Three rests hold up a turning fishing rod along a slotted bed, so 120 of these stands are needed a year. Each carries a roller saddle that slides up and down to suit the rod. Datum: bed top z = 0, bed centre y = 0; the saddle slides on the +x face.

- The rod's axis is at z = 150. Worst case, one rest takes 5 N in any direction there.
- The saddle has an upright tongue, 24 long, 8 wide and 4 deep, at y = 0. Its middle must travel from z = 80 to z = 106 and stop there.
- An M4 thumb screw with a 16 mm head clamps the saddle from the -x side.
- Bed slots for M3 nuts, 5.2 wide, run along x at y = ±30. The user moves the stand by hand.
- An arm beside the stand sweeps y = 25 to 43 above z = 38.
- Indoors, with epoxy drips.

The load is small but acts 150 mm up, so the stand has to be stiff along the bed. I make it an 8 mm plate on a broad foot, in PETG. It is printed lying on the face that the saddle slides on. That face comes out flat, and bending runs along the layers.

The guide slot is 8.3 wide and 50 long: the tongue's 24 plus 26 of travel. Its ends at z = 68 and 118 are the stops. The plate is 26 wide there, which leaves 8.85 on each side. With 5 N at the rod's height the bending stress at the slot's lower end is 5 x 82 / 189 = 2.2 MPa.

Below z = 45 the plate flares to 44 wide, still clear of the arm. The foot is 76 wide and 10.5 high, and reaches 18 mm behind the plate, where both hand screws stand. Tongues 4.9 wide keep it square in the slots.

The part in CadQuery (millimetres):

```python
"""Rest stand."""

import cadquery as cq

SLOT_PITCH = 30
KEY_W, KEY_H = 4.9, 0.8  # tongue that lines a foot up with a slot
M3_CLEAR = 3.4
FOOT_H = 10.5
REST_T = 8
STAND_H, STAND_HALF, STAND_FOOT_HALF, STAND_FOOT_L = 124, 13, 38, 18
ROLLER_H = 136
SADDLE_DROP = 40
TONGUE_L = 24
TONGUE_W = 8
REST_RANGE = [-16, 10]

foot, half = STAND_FOOT_HALF, STAND_HALF
section = [
    (-foot, 0),
    (foot, 0),
    (foot, FOOT_H),
    (half + 9, FOOT_H),
    (half, 45),
    (half, STAND_H),
    (-half, STAND_H),
    (-half, 45),
    (-half - 9, FOOT_H),
    (-foot, FOOT_H),
]
travel = REST_RANGE[1] - REST_RANGE[0]

upright = (
    cq.Workplane("YZ")
    .polyline(section)
    .close()
    .extrude(REST_T)
    .edges("|X and >Z")
    .fillet(5)
    .edges("|X")
    .filter(lambda e: abs(e.Center().z - 45) < 0.1)
    .fillet(40)
)
keys = (
    cq.Workplane("YZ")
    .rarray(2 * SLOT_PITCH, 1, 2, 1)
    .rect(KEY_W, 2 * KEY_H)
    .extrude(REST_T)
)
slot = (
    cq.Workplane("YZ")
    .center(0, ROLLER_H - SADDLE_DROP + sum(REST_RANGE) / 2)
    .slot2D(TONGUE_L + travel, TONGUE_W + 0.3, 90)
    .extrude(REST_T)
)
base = (
    cq.Workplane("XY", origin=(-STAND_FOOT_L / 2, 0, 0))
    .box(STAND_FOOT_L, 2 * foot, FOOT_H, centered=(True, True, False))
    .faces(">Z")
    .workplane()
    .rarray(1, 2 * SLOT_PITCH, 1, 2)
    .hole(M3_CLEAR)
)

result = upright.union(keys).cut(slot).union(base)
```
